- Two of these, at x = ±10, grip the neck's middle fin between them, so that a posed figure's head stays at the angle it is given.
- Datum: the neck's cross bolt, M8, along x. y runs front to back, z up.
- The middle fin is 9.5 mm thick, centred on x = 0. It should be touched only round the bolt.
- A 20 mm sleeve presses on the outer face with 820 N.
- Round that sleeve, the neck's next fins, 9.5 mm thick and centred on x = ±20, tilt with the head. They should not be touched.
- Below: a round base, 128 mm across and 10 thick, with its top at z = -50.25, on a 9.5 mm deck. Both may be cut through.
- Above: the neck's disc, 104 mm across, underside at z = 42. It tilts with the head, 30 degrees back and 21 forward.
- The head's weight asks about 1 N m.
- Needed: two a year.

To touch only round the bolt, the fin is faced to 9.5 mm and a ring 0.5 high is left standing on its inner side, 32 mm outside and 24 inside. The outer face, 14.75 mm from the middle, runs 0.5 mm clear of the neck's next fin. Two such rings hold 2 × 0.3 × 820 × 0.0141 = 7 N m, ample for the head. It is routed from birch plywood, and the ring is left by the same facing cut.

The fin is 124 mm deep, just inside the round base, which is 62.3 mm each way at the fin's outer face. Its top slopes from z = 0 at the edges to a crown at 23. A square corner at (62, 23) would be 62 × sin 30° + 23 × cos 30° = 51 mm up against a disc at 42, so the head could not tip back that far.

Two tenons, 20 wide and 19 long, pass through the base and 9 mm into the deck, and so lock the two together.

CAD program (FreeCAD, mm):

```python
"""Throat inner fin, drawn lying down with its ring on top: x runs front to back, y up the figure, and z along the bolt.

The bolt's axis is at x = y = 0, and the middle of the fin's thickness at z = 5.
"""

import FreeCAD as App
import Part
from FreeCAD import Vector


def both(half):
    """A symmetric outline from the corners on and to the right of its axis, listed upward."""
    return half + [(-u, *rest) for u, *rest in reversed(half) if u]


PLY = 10
INSIDE_R = 3.5
LEAD_IN = 0.6
BORE = {4: 4.3, 5: 5.3, 6: 6.4, 8: 8.4, 10: 10.5}  # pivot holes by bolt size: ISO 273, fine
RUN = 0.5  # on each face of a leaf, and round a sleeve
LEAF_TOP = PLY - RUN / 2
LAND = (32, 24)
FIN_TENON = 20
FIN_TENON_Y = 28
KEY_DEPTH = 9
CHEST_Z = 1401
NECK_Z = 1742
CHEST_COMB_Z = 211
DECK_Z = CHEST_COMB_Z + 6 * PLY
NECK_FLOOR = CHEST_Z + DECK_Z + LEAF_TOP + PLY - NECK_Z
THROAT_FIN_HALF = (62, 53, 30)
THROAT_FIN_CROWN = (13, 23)


def necked_tenon(u, root, width, depth, z):
    """On a leaf's lower edge, from left to right. The cutter's reliefs are in its flanks, where the mortise hides them."""
    left, right = u - width / 2, u + width / 2
    neck = root - 2 * INSIDE_R
    middle = root - INSIDE_R
    tip = root - depth
    corners = [Vector(left, neck, z), Vector(left, tip, z), Vector(right, tip, z), Vector(right, neck, z)]
    return [
        Part.Arc(Vector(left, root, z), Vector(left + INSIDE_R, middle, z), corners[0]).toShape(),
        *[Part.LineSegment(a, b).toShape() for a, b in zip(corners, corners[1:])],
        Part.Arc(corners[-1], Vector(right - INSIDE_R, middle, z), Vector(right, root, z)).toShape(),
    ]


def rooted_leaf(corners, root, spread, depth=KEY_DEPTH):
    bottom = RUN / 2
    points = [Vector(u, v, bottom) for u, v in corners]
    edges = [Part.LineSegment(a, b).toShape() for a, b in zip(points, points[1:])]
    end = points[-1]
    for y in (-spread, spread):
        edges.append(Part.LineSegment(end, Vector(y - FIN_TENON / 2, root, bottom)).toShape())
        edges += necked_tenon(y, root, FIN_TENON, depth, bottom)
        end = Vector(y + FIN_TENON / 2, root, bottom)
    edges.append(Part.LineSegment(end, points[0]).toShape())
    return Part.Face(Part.Wire(edges)).extrude(Vector(0, 0, PLY - RUN))


def ease_rim(shape):
    """The lead-in on both sides of a leaf that meshes with others, or of a tenon."""
    return shape.makeChamfer(LEAD_IN, [e for e in shape.Edges if e.BoundBox.ZLength < 0.01])


def led_in_hole(shape, diameter):
    r = diameter / 2
    return shape.cut(Part.makeCylinder(r, PLY + 2, Vector(0, 0, -1))).cut(
        Part.makeCone(r + LEAD_IN, r, LEAD_IN, Vector(0, 0, LEAF_TOP), Vector(0, 0, -1))
    ).cut(
        Part.makeCone(r + LEAD_IN, r, LEAD_IN, Vector(0, 0, RUN / 2), Vector(0, 0, 1))
    )


def finish_leaf(shape, hole, land):
    """The hole for bolt or sleeve, the lead-in, and the land that reaches across to the next leaf."""
    shape = led_in_hole(ease_rim(shape), hole)
    base = Vector(0, 0, LEAF_TOP)
    ring = Part.makeCylinder(land[0] / 2, RUN, base).cut(
        Part.makeCylinder(land[1] / 2, RUN, base)
    )
    return shape.fuse(ring).removeSplitter()


def fin(corners, root, spread, hole, land, depth=KEY_DEPTH):
    return finish_leaf(rooted_leaf(corners, root, spread, depth), hole, land)


half = THROAT_FIN_HALF[0]
hole = BORE[8]
land = LAND
spread = FIN_TENON_Y
crown = THROAT_FIN_CROWN

result = fin(both([(half, NECK_FLOOR), (half, 0), crown]), NECK_FLOOR, spread, hole, land, PLY + KEY_DEPTH)
Part.show(result)
```
